Two pitch cylinders pull and push on lugs that stand on top of a dredging boom. We need the plate under those lugs.

Take the cylinders' pin axis as datum; the boom's top edge lies 160 mm below it. The boom's side plates have their inner faces 1,190 mm apart. Two cross frames, each 100 mm thick, support the plate from below: from 163 to 63 mm behind the axis, and from 117 to 217 mm ahead of it. The four lugs reach from 163 mm behind to 177 mm ahead. They stand in pairs, one pair to a cylinder, with their middles 130 and 320 mm each side of the boom's middle. A cross brace ends 173 mm behind the axis and has to be joined there.

Each cylinder pushes with 636 kN, nearly along the boom. Just one a year; it works in sea water among falling stones.

The cylinders' thrust arrives at the lugs' feet and has to reach the boom's sides, so this plate works as a short beam lying flat between them, in shear and in bending. I make it a plain rectangle of S355, 1,190 × 420 mm and 70 mm thick, flush with the boom's top edge.

Both cylinders together push with 1,272 kN. Through two side seams of 420 mm that is 1,272 kN / (2 × 420 × 70) = 22 MPa. Bending in the plate's own plane governs: each cylinder's thrust lands on average 595 - 225 = 370 mm in from its side, and the section modulus is 70 × 420² / 6 = 2.06 million mm³. Even if the sides don't clamp the plate's ends, that makes 636 kN × 370 mm / 2.06 million mm³ = 114 MPa, against a yield strength of 325 MPa for S355 of this thickness. The pin stands 160 mm above the plate, so the thrust also tries to tip the lugs. The two frames lie under the lugs' ends and take that as a push and a pull, which spares the plate most of the bending out of its plane.

The rear edge sits where the brace ends. The front edge lies 247 mm ahead of the pin axis, 30 mm past the front frame, which leaves a ledge for that frame's weld. It needs no holes, so flame cutting and dressed edges finish it.

CAD program (CadQuery, mm):

```python
"""Boom nose deck.

x runs across the boom and -y ahead along it. The cylinders' pin axis lies at y = -6253; z = 0 is the plate's underside, 230 mm below that axis.
"""

import cadquery as cq

EDGE_BREAK = 0.5  # ground onto the cut edges that stand free, before blasting
BOOM_V = 595
BOOM_DECK_T = 70
BOOM_NOSE = (6080, 6500)

span = BOOM_NOSE
thick = BOOM_DECK_T

result = (
    cq.Workplane("XY", origin=(0, -span[1], 0))
    .box(2 * BOOM_V, span[1] - span[0], thick, centered=(True, False, False))
    .faces("|Z")
    .edges()
    .chamfer(EDGE_BREAK)
)
```
